A small window in the side of a drone's motor pod lets an indicator light inside be seen from the ground, and keeps water out.

- Pod: a round nylon shell, 52 mm outside diameter with a 2 mm wall. The hole is 7.2 mm, square to the wall.
- Inside, a circuit board's edge comes to 23 mm from the pod's axis, so only 3 mm is free behind the outer surface.
- Outside, a guard's clamp begins 6 mm above the hole's centre.
- It meets sunlight, rain and water jets, but no load.
- Each aircraft has four; 400 a year.

It has to be clear and stay clear in sunlight, and acrylic does both. The part is round and 400 a year don't pay for a mould, so it is turned from clear rod.

The stem is 7.0 mm, which leaves 0.1 mm a side for adhesive in the 7.2 mm hole. It is 2.5 mm long: through the 2 mm wall, and still 0.5 mm short of the circuit board. A slight taper at its end helps it in.

Outside, a 10 mm flange covers the hole's edge and gives the adhesive a second face to seal on. It ends 1 mm below the guard's clamp. The pod's curve falls away by about 0.5 mm under the flange's sides, and adhesive fills that. The face tapers to 8 mm and stands only 1.8 mm proud, so little can catch on it.

CAD program (build123d, mm):

```python
"""Lamp lens. z points out of the pod along the hole's axis; z = 0 is the pod's outer surface."""

from build123d import *

LAMP_D = 7


def turned(profile, axis=Axis.Z, mode=Mode.ADD):
    """Revolves (diameter, station) points about z or x."""
    with BuildSketch(Plane.XZ, mode=Mode.PRIVATE) as half:
        Polygon(*[(d / 2, s) if axis == Axis.Z else (s, d / 2) for d, s in profile], align=None)
    revolve(half.sketch.faces(), axis, mode=mode)


def bored(outside, d):
    """Closes an outer profile with a plain bore."""
    return [*outside, (d, outside[-1][1]), (d, outside[0][1])]


LAMP_PROFILE = [(LAMP_D - 0.6, -2.5), (LAMP_D, -2.2), (LAMP_D, 0), (10, 0), (10, 0.8), (8, 1.8)]

with BuildPart() as p:
    turned(bored(LAMP_PROFILE, 0))

result = p.part
```
